- End plate of a three-roller pump rotor, one at each end: 4,000 a year. It carries the roller axles and drives them from the shaft.
- Datum: rotor axis, and z outward from the rotor's middle.
- Axles: three, 5.99 mm diameter, on a 26 mm radius, 120° apart. Spacer washers of 8.5 mm outside diameter bear on the plate at z 11.
- Shaft: a 22 mm collar ends at z 11. Next come a knurled seat, 18.04 mm diameter and 2.5 long, and a smooth 17.9 mm pilot. The plate goes on from the pilot's end and must turn there until it finds the axles.
- Room: wall at z 15.5, fixed lips from radius 37.25. Rollers run at radius 36.
- Loads: the tube pushes on one roller with 150 N, shared by both plates. The motor stalls at 1.9 N m.
- Rinsed with water and wiped with 70% ethanol.

Two of these plates hold three axles parallel to the shaft, so the position of the holes matters more than strength. I laser-cut the plate from 3 mm 304 stainless, then ream the holes in one jig, two plates at a time.

The bore is 18.00 mm. It turns freely on the 17.9 mm pilot while the axles are found, then presses onto the knurl with 0.04 mm of interference, up against the collar. If one plate took the whole stall torque, the knurl would carry 1.9 / 0.009 = 211 N.

The axle holes are 5.965 mm, a press fit of 0.025 mm. Half the tube's push gives 75 / (5.965 x 3) = 4.2 MPa in a hole.

The outline is a triangle with 7 mm corners round the axles. That leaves 4 mm of metal outside each hole and supports the whole spacer washer. The corners end at 33 mm, 3 mm inside the rollers' running face.

The model, in build123d:

```python
"""Rotor plate. z = 0 is its inner face, which lies at z 11 from the rotor's middle; z points outward."""

from build123d import *

SEAT_D = 18
SNUG = 0.025
ROLLER_BEARING = (6, 15, 5, 8.9)
PITCH_R = 26
CHEEK_T, CHEEK_R, ROLLER_ANGLES = 3, 7, (90, 210, 330)


def cheek_outline():
    with BuildSketch() as outline:
        RegularPolygon(PITCH_R, 3, rotation=ROLLER_ANGLES[0])
        offset(amount=CHEEK_R)
    return outline.sketch


AXLE_R = ROLLER_BEARING[0] / 2 - 0.005

with BuildPart() as plate:
    extrude(cheek_outline(), CHEEK_T)
    Hole(SEAT_D / 2)
    with PolarLocations(PITCH_R, 3, ROLLER_ANGLES[0]):
        Hole(AXLE_R - SNUG / 2)

result = plate.part
```
